At the top of a hydraulic jack, one part must keep the rod's wiper in its pocket and steady the position transducer that stands beside the jack.

- Datum: the axis of the 63.5 mm rod, which slides and turns.
- Head: end face 160 mm across, with six M10 screws on a 136 mm circle, one of them on the line toward the transducer. Their heads are 10 mm high.
- Wiper: 76 mm outside diameter, flush with that face.
- Transducer: a 28 mm tube parallel to the rod, 120 mm from its axis. Its last clamp is 945 mm below the face and it ends 15 mm above it. It must be free to slide lengthwise.
- Room: with the jack shut, moving parts come to 25 mm above the face, screw heads included.
- Oil mist, indoors. 72 a year.

Both jobs lie in one plane, so a single flat plate does them. I cut it by laser from 5 mm S235 and zinc it against the oil and damp; no bending or machining is needed.

The disc matches the 160 mm head and shares its six screws, through 11 mm holes. The middle hole is 69.5 mm. That leaves 3 mm round the rod and still covers 3.25 mm of the wiper's rim.

An arm 56 mm wide reaches out to the transducer. Its 29 mm hole leaves 0.5 mm round the tube, which stops the long free end from swaying but doesn't grip it. There are 13.5 mm of metal round that hole.

Plate and screw heads together stand 15 mm high, under the 25 mm allowed.

CAD program (FreeCAD, mm):

```python
"""Head cover. Keeps the wiper in and steadies the top of the position transducer."""

import math

import FreeCAD as App
import Part
from FreeCAD import Vector

CLEARANCE = {3: 3.4, 4: 4.5, 5: 5.5, 6: 6.6, 8: 9, 10: 11, 12: 13.5, 16: 17.5, 20: 22, 24: 26}


def polar(r, angle, z=0):
    return Vector(r * math.cos(math.radians(angle)), r * math.sin(math.radians(angle)), z)


def pitch_circle(d, count, z=0, first=0):
    return [polar(d / 2, first + 360 * k / count, z) for k in range(count)]


ROD_D = 63.5
FLANGE_D = 160
HEAD_SCREWS = pitch_circle(136, 6)
SENSOR_X = -120
SENSOR_D = 28
SENSOR_LUG = 28
COVER_T = 5

flange = Part.makeCylinder(FLANGE_D / 2, COVER_T)

a = Vector(0, SENSOR_LUG, 0)
b = Vector(SENSOR_X, SENSOR_LUG, 0)
c = Vector(SENSOR_X - SENSOR_LUG, 0, 0)
d = Vector(SENSOR_X, -SENSOR_LUG, 0)
e = Vector(0, -SENSOR_LUG, 0)
outline = Part.Wire([
    Part.LineSegment(a, b).toShape(),
    Part.Arc(b, c, d).toShape(),
    Part.LineSegment(d, e).toShape(),
    Part.LineSegment(e, a).toShape(),
])
lug = Part.Face(outline).extrude(Vector(0, 0, COVER_T))

cover = flange.fuse(lug).removeSplitter()

holes = [Part.makeCylinder(ROD_D / 2 + 3, COVER_T)]
holes += [Part.makeCylinder(CLEARANCE[10] / 2, COVER_T, p) for p in HEAD_SCREWS]
holes.append(Part.makeCylinder(SENSOR_D / 2 + 0.5, COVER_T, Vector(SENSOR_X, 0, 0)))
cover = cover.cut(holes)

result = cover
Part.show(result)
```
